- Job: the fixed frame of a small two-finger gripper. It joins the servo, an idler gear and two pairs of links to a robot arm.
- Datum: the face under the gears is z = 0, midway between the gear axes; fingers point to −y. Gears run 0.4 mm above this face, so nothing of the base may rise past it.
- Servo below, shaft at (−13, 0). Case 22.8 × 12.2 mm, from x = −19.1 to 3.7, its top at z = −3.9. Ear tops at z = −8.2, ears 2.5 mm thick, holes at x = −21.6 and 6.2. It comes with 2 × 8 mm tapping screws. Its gear tower, 12 mm with a 5.6 mm lobe centred at x = −6.4, reaches z = 0.1.
- Idler axle at (13, 0): steel sleeve, 6 mm barrel 12 mm long, 8 mm head below, upper end at z = 5.4. It must not turn; load about 30 N.
- Link pins, 4 mm, turn at (±4.2, −19.5). The links bear on both sides, 3 mm apart; 22 N each.
- Arm bracket: holes at x = ±5.1, 3.8 mm at y = 15.7 and 3 mm at y = 21.
- Indoors, vans to 50 °C. 300 a year.

The face under the gears has to be flat and clear, so I print the base in PETG with that face on the bed, and everything that stands out goes underneath. The plate is 3 mm thick, as the links require.

Two posts drop 5.2 mm to the servo's ears. Their 1.6 mm pilots are 6.6 mm deep, and the 8 mm screws bite 5.5 mm after passing the ear. The screws locate the servo, so the tower's opening is 0.3 mm clear all round and the case has 0.25 mm at each end.

A 3 mm plate alone would hold the idler's axle poorly. An 11 mm boss lengthens the seat to 6.6 mm and stops the sleeve's head at the right height. The seat is reamed to 5.97 mm, tight on the barrel; the link bores are reamed to 4.03 mm to run. The plate is 48 mm wide because the servo's left ear reaches x = −23.85. It tapers to a 12 mm nose, which leaves about 2.4 mm of wall round the link bores.

The part in build123d (millimetres):

```python
"""Base. z = 0 is the face under the gears."""

from build123d import *

GEAR_X = 13  # gear axes from the centre line
PIVOT_X = 4.2  # link pivots from the centre line
PIVOT_Y = 19.5  # link pivots ahead of the gear axes
RUNNING = 0.03  # a reamed bore over its barrel
TIGHT = 0.03  # a reamed seat under its barrel
GEAR_GAP = 0.4  # between cranks and base: the height of the idler's spring, and room for a servo that sits low
LEAD_IN = 0.3  # at bores, pockets and bosses
BED_CHAMFER = 0.3  # against the first layer's spread
CASE_L = 22.8
CASE_W = 12.2
CASE_UP = 6.8
CASE_DOWN = 15.9
SHAFT_FROM_END = 6.1
EAR_T = 2.5
EAR_PITCH = 27.8
TOWER_D = 12  # 11.6 to 12.2, by the make
TOWER_H = 4
LOBE_D = 5.6  # cover of the third gear
LOBE_X = 6.6
SPLINE_H = 3
HORN_WEB = 1.3  # from the shaft's end to the horn's face
PLATE_T = 3  # base and fingers
BASE_W = 48
TAIL_W = 23.4
TAIL_Y = 28
NOSE_W = 12
NOSE_Y = 24
CORNER_R = 0.6
MOUNT_X = 5.1
MOUNT_HOLES = ((21, 3), (15.7, 3.8))  # behind the gear axes, diameter
SERVO_GAP = 0.25  # round the servo's case
TOWER_GAP = 0.3  # round the servo's gear tower
POST_PILOT = 1.6  # for a 2 mm tapping screw
POST_PILOT_L = 6.6
SEAT_D = 11  # boss round the idler's sleeve
CRANK_T = 4
HUB_H = 1
SLEEVE_NUTS = {3: (4, 6, 2), 4: (6, 8, 2.5)}  # barrel (h8), head, key
IDLER_SLEEVE_L = 12
PIN_D, AXLE_D = SLEEVE_NUTS[3][0], SLEEVE_NUTS[4][0]
PIVOT_BORE = PIN_D + RUNNING
IDLER_SEAT = AXLE_D - TIGHT
EAR_Z = CASE_DOWN
POST_Z = EAR_Z + EAR_T
SHAFT_TOP = CASE_UP + TOWER_H + SPLINE_H
CRANK_TOP = EAR_Z + SHAFT_TOP + HORN_WEB
CRANK_Z = CRANK_TOP - CRANK_T
PLATE_TOP = CRANK_Z - GEAR_GAP
PLATE_Z = PLATE_TOP - PLATE_T
WASHER_Z = CRANK_TOP + HUB_H
IDLER_SLEEVE_Z = WASHER_Z - IDLER_SLEEVE_L
LEFT, RIGHT = -1, 1
SIDES = (LEFT, RIGHT)
CASE_MID = CASE_L / 2 - SHAFT_FROM_END
EAR_HOLES = [(-GEAR_X + CASE_MID + side * EAR_PITCH / 2, 0) for side in SIDES]
GEAR_AXIS = {side: (side * GEAR_X, 0) for side in SIDES}
BASE_PIN = {side: (side * PIVOT_X, -PIVOT_Y) for side in SIDES}
STANDING = (Align.CENTER, Align.CENTER, Align.MIN)


def level(builder, z):
    """The flat faces that lie at height z."""
    return builder.faces().filter_by(Plane.XY).filter_by(lambda face: abs(face.center().Z - z) < 1e-6)


def mouths(builder, *diameters):
    """The rims of the bores of these diameters."""
    return builder.edges().filter_by(GeomType.CIRCLE).filter_by(lambda edge: any(abs(2 * edge.radius - d) < 1e-6 for d in diameters))


def tower_outline(gap):
    """The servo's gear tower, about its shaft."""
    with BuildSketch() as outline:
        Circle(TOWER_D / 2 + gap)
        with Locations((LOBE_X, 0)):
            Circle(LOBE_D / 2 + gap)
    return outline.sketch


depth = PLATE_TOP - POST_Z
window_l = CASE_L + 2 * SERVO_GAP
window_x = -GEAR_X + CASE_MID
half = [(NOSE_W / 2, -NOSE_Y), (BASE_W / 2, -CASE_W / 2), (BASE_W / 2, CASE_W / 2), (TAIL_W / 2, TAIL_Y)]
with BuildPart() as base:
    with BuildSketch() as plate:
        Polygon(*half, *[(-x, y) for x, y in reversed(half)], align=None)
        fillet(plate.vertices().filter_by(lambda corner: abs(corner.Y) > CASE_W), CORNER_R)
    extrude(amount=-PLATE_T)
    chamfer(level(base, 0).edges(), BED_CHAMFER)

    # The opening for the servo's gear tower
    with BuildSketch():
        with Locations(GEAR_AXIS[LEFT]):
            add(tower_outline(TOWER_GAP))
    extrude(amount=-PLATE_T, mode=Mode.SUBTRACT)
    chamfer(level(base, -PLATE_T)[0].inner_wires().edges(), LEAD_IN)

    # Two posts for the servo's ears, whose screws locate it, with the window for its case between them
    with BuildSketch(Plane.XY.offset(-PLATE_T)):
        with Locations((window_x, 0)):
            Rectangle(2 * (BASE_W / 2 + window_x), CASE_W)
            Rectangle(window_l, CASE_W, mode=Mode.SUBTRACT)
    extrude(amount=PLATE_T - depth)
    chamfer(level(base, -depth).edges().filter_by(Axis.Y).filter_by_position(Axis.X, window_x - CASE_L / 2 - 2 * SERVO_GAP, window_x + CASE_L / 2 + 2 * SERVO_GAP), LEAD_IN)
    with Locations(*[(x, y, -depth) for x, y in EAR_HOLES]):
        Cylinder(POST_PILOT / 2, POST_PILOT_L, align=STANDING, mode=Mode.SUBTRACT)

    # The seat of the idler's sleeve, whose head stops on the boss
    with BuildSketch(Plane.XY.offset(-PLATE_T)):
        with Locations(GEAR_AXIS[RIGHT]):
            Circle(SEAT_D / 2)
    extrude(amount=IDLER_SLEEVE_Z - PLATE_Z)
    with Locations(GEAR_AXIS[RIGHT]):
        Hole(IDLER_SEAT / 2)

    with Locations(*BASE_PIN.values()):
        Hole(PIVOT_BORE / 2)
    chamfer(mouths(base, PIVOT_BORE, IDLER_SEAT) + mouths(base, POST_PILOT).group_by(Axis.Z)[0], LEAD_IN)
    for y, d in MOUNT_HOLES:
        with Locations(*[(side * MOUNT_X, y) for side in SIDES]):
            Hole(d / 2)

result = base.part
```
